At the far end of a ball screw stage, this piece carries the screw's floating bearing and stops the carriage. Datum: the screw's axis and the face against the base, in mm.

- Bearing: 22 outside, 7 wide, starting 0.4 beyond the datum face. Its outer ring must slide along the axis as the screw warms. The screw's end reaches 9 beyond that face.
- The screw is already aligned when this piece goes on, so the bearing may sit a few tenths off the base's holes.
- Base: 40 wide, 20 high, with two M5 threads 35 below the axis, 10 either side of centre. The table is 45 below the axis.
- The carriage can hit with 1340 N, at any height from 14.5 below the axis to 15.5 above, and must not touch the bearing.
- Customers' load plates pass 15.5 above the axis.

The stage works in dry rooms. 1,500 a year.

The bearing decides where this plate sits, not the base. The M5 screws therefore pass through 5.8 holes, which let it shift 0.4 any way before they are tightened.

It is milled from 6061-T6 flat bar, 42 wide and 9 thick, and black anodised. The thickness covers the bearing and ends level with the screw. The top stands 15 above the axis, under the load plates, and the lower edge stays 0.5 off the table.

The bore is 22.02 right through: the ring can slide, and it sits back from the face, so the carriage meets only the plate.

A stall pries the plate about its lower edge, hardest if the carriage bears at the top. The two screws then share 1340 × 58.7 / 9.1 = 8.6 kN, or 4.3 kN each. Bending is worst through their counterbores: 1340 × 49.6 / (23 × 9² / 6) = 214 MPa, still below this alloy's yield of about 275.

The part in build123d (millimetres):

```python
"""End plate."""

from build123d import *

AXIS_Z = 45  # screw and motor above the floor
EDGE = 0.4  # edge break of the milled pieces
LEAD_IN = 0.5  # chamfer at the mouth of a seat
BASE_H = 20
SLOT_Y, SLOT_Z = 10, BASE_H / 2
PLATE_T, PLATE_R, PLATE_FOOT_R = 9, 3, 0.5
PLATE_LIFT = 0.5  # their lower edges stay clear of the table
PLATE_HOLE, PLATE_CBORE, PLATE_SINK = 5.8, 9.5, 5.2  # room round the screws for the end plate to find the screw's line
END_PLATE_W, END_PLATE_H = 42, 60
FLOATING_BORE = 22.02  # bearing 608, its outer ring free to slide


def facing(at, normal, x_dir=None):
    """A place on a face: its z points out of the metal."""
    return Location(Plane(at, x_dir=x_dir, z_dir=normal))


PLATE_SCREWS = [(y, SLOT_Z - AXIS_Z) for y in (-SLOT_Y, SLOT_Y)]


def cross_plate(width, height, bore):
    """A plate on an end of the base: origin on the screw's axis, the face against the base on z = 0."""
    with BuildPart() as plate:
        with BuildSketch() as outline:
            with Locations((0, PLATE_LIFT - AXIS_Z)):
                Rectangle(width, height - PLATE_LIFT, align=(Align.CENTER, Align.MIN))
            fillet(outline.vertices().group_by(Axis.Y)[-1], PLATE_R)
            fillet(outline.vertices().group_by(Axis.Y)[0], PLATE_FOOT_R)
        extrude(amount=-PLATE_T)
        chamfer(plate.faces().filter_by(Plane.XY).edges(), EDGE)
        Hole(bore / 2)
        chamfer(plate.edges(Select.LAST).filter_by(GeomType.CIRCLE), LEAD_IN)
        with Locations(*[facing((x, y, -PLATE_T), (0, 0, -1)) for x, y in PLATE_SCREWS]):
            CounterBoreHole(PLATE_HOLE / 2, PLATE_CBORE / 2, PLATE_SINK)
    return plate.part


with BuildPart() as plate:
    add(cross_plate(END_PLATE_W, END_PLATE_H, FLOATING_BORE))

result = plate.part
```
